- An arm of a robot's leg is made of two parallel 3 mm plates, with the shin moving between their ends. This part ties the plates together near the arm's root.
- The plates' inner faces are 14.3 mm apart, and that distance must be kept.
- Each plate has a 3.4 mm hole on the part's axis.
- Nearest neighbour: the 15 mm flange of a pivot bush, whose centre is 15 mm from the axis.
- Each plate carries its own share of the leg's load through its pivots. The tie only keeps the two parallel.
- It must come apart from either side.
- Twelve a year.

The length is the gap itself, 14.3 mm, faced square so that the plates stay parallel when they are screwed up.

A 6.35 mm aluminium rod is enough. It leaves 4.3 mm to the bush's flange, and its end face is wider than the 3.4 mm hole it bears round. An M3 thread runs right through, which is one drilling and one tapping from one end. An 8 mm screw from each side enters 5 mm, and the two tips stay 4.4 mm apart, so both can be tightened fully.

The ends have 0.3 mm chamfers.

The part in CadQuery (millimetres):

```python
"""Arm spacer."""

import cadquery as cq

ROD = 6.35
LEAD_IN = 0.3
END_PLAY = 0.3
BUSH_LIP = 1
BLADE_BOSS = 12
LINK_GAP = BUSH_LIP + END_PLAY / 2
ARM_IN = BLADE_BOSS / 2 + LINK_GAP

bore = 3

result = (
    cq.Workplane("XY")
    .circle(ROD / 2)
    .extrude(2 * ARM_IN)
    .edges("%CIRCLE")
    .chamfer(LEAD_IN)
    .faces(">Z")
    .workplane()
    .hole(bore)
)
```
